Rear wall of a cart's touchscreen head; it carries the whole head on the mast. 200 a year.
- Datum: middle of the head's lower edge; x across, y up.
- It drops into the plastic shell's rear opening, 262 x 172 with 14 mm corners, centred at y = 89. Six M4 screws at x = ±122, y = 24, 89 and 154 hold the shell.
- Mast: a flat seat behind, four M5 at x = ±40, y = 40 and 100.
- Cable grommet, 28 mm hole, at y = 46.
- Circuit board on M3 standoffs at x = ±55, y = 83 and 153.
- Loudspeaker at x = -92, y = 48, facing back; M3 screws 48 apart through 2 mm ears.
- 22 mm push button at x = 92, y = 48, worked from behind.
- Carries the 1.5 kg head and hands pressing on it.

If the back carries the loads, the plastic shell only has to hold the screen and its own small fittings. The head can also be wired while it is open: the back is bolted to the mast first, and the shell goes on last.

A flat plate of 3 mm 5052 aluminium, laser-cut, does this with no bends. It measures 261.2 x 171.2 mm, 0.4 mm smaller all round than the opening, which leaves room for the powder coat.

At 3 mm an M3 thread gets six turns, so the loudspeaker screws straight into the plate; a 5 mm screw through its ear ends flush behind. The board's standoffs are pressed in. Three slots of 26 x 4 mm let the sound out. They are narrow enough to keep fingers off the cone.

CAD program (CadQuery, mm):

```python
"""Head back."""

import cadquery as cq

PLATE = 3
PANEL_HOLE = 22.3                               # IEC 60947-5-1 mounting hole for 22 mm devices
LARGE_WAY = 28
NECK_HOLES = [(x, y) for x in (-40, 40) for y in (40, 100)]
NECK_WAY = 46
HEAD_W = 268
HEAD_H = 178
HEAD_R = 17
HEAD_WALL = 3
HEAD_SCREWS = [(x, y) for x in (-122, 122) for y in (24, HEAD_H / 2, HEAD_H - 24)]
TABLET = (120, 80)
TABLET_Y = 118
SPEAKER_AT = (-92, 48)
SPEAKER_PITCH = 48
GRILLE, GRILLE_PITCH = (26, 4), 7
RELEASE_AT = (92, 48)                                   # frees the brakes while it is held, for pushing by the handles
CLEAR = {3: 3.4, 4: 4.5, 5: 5.5, 6: 6.6, 8: 9}
STANDOFF_HOLE = 4.2
SIDES = (1, -1)


def four(x, y, about=(0, 0)):
    return [(about[0] + a * x, about[1] + b * y) for a in SIDES for b in SIDES]


TABLET_HOLES = four(TABLET[0] / 2 - 5, TABLET[1] / 2 - 5, (0, TABLET_Y))
SPEAKER_HOLES = [(SPEAKER_AT[0] + s * SPEAKER_PITCH / 2, SPEAKER_AT[1]) for s in SIDES]

inset = HEAD_WALL + 0.4

result = (
    cq.Workplane("XY")
    .center(0, HEAD_H / 2)
    .box(HEAD_W - 2 * inset, HEAD_H - 2 * inset, PLATE, centered=(True, True, False))
    .edges("|Z")
    .fillet(HEAD_R - inset)
    .faces(">Z")
    .workplane(origin=(0, 0, 0))
    .pushPoints(HEAD_SCREWS)
    .hole(CLEAR[4])
    .pushPoints(NECK_HOLES)
    .hole(CLEAR[5])
    .pushPoints([(0, NECK_WAY)])
    .hole(LARGE_WAY)
    .pushPoints(TABLET_HOLES)
    .hole(STANDOFF_HOLE)
    .pushPoints(SPEAKER_HOLES)
    .hole(3)
    .pushPoints([RELEASE_AT])
    .hole(PANEL_HOLE)
    .pushPoints([(SPEAKER_AT[0], SPEAKER_AT[1] + k * GRILLE_PITCH) for k in (-1, 0, 1)])
    .slot2D(*GRILLE)
    .cutThruAll()                                       # speaker grille
)
```
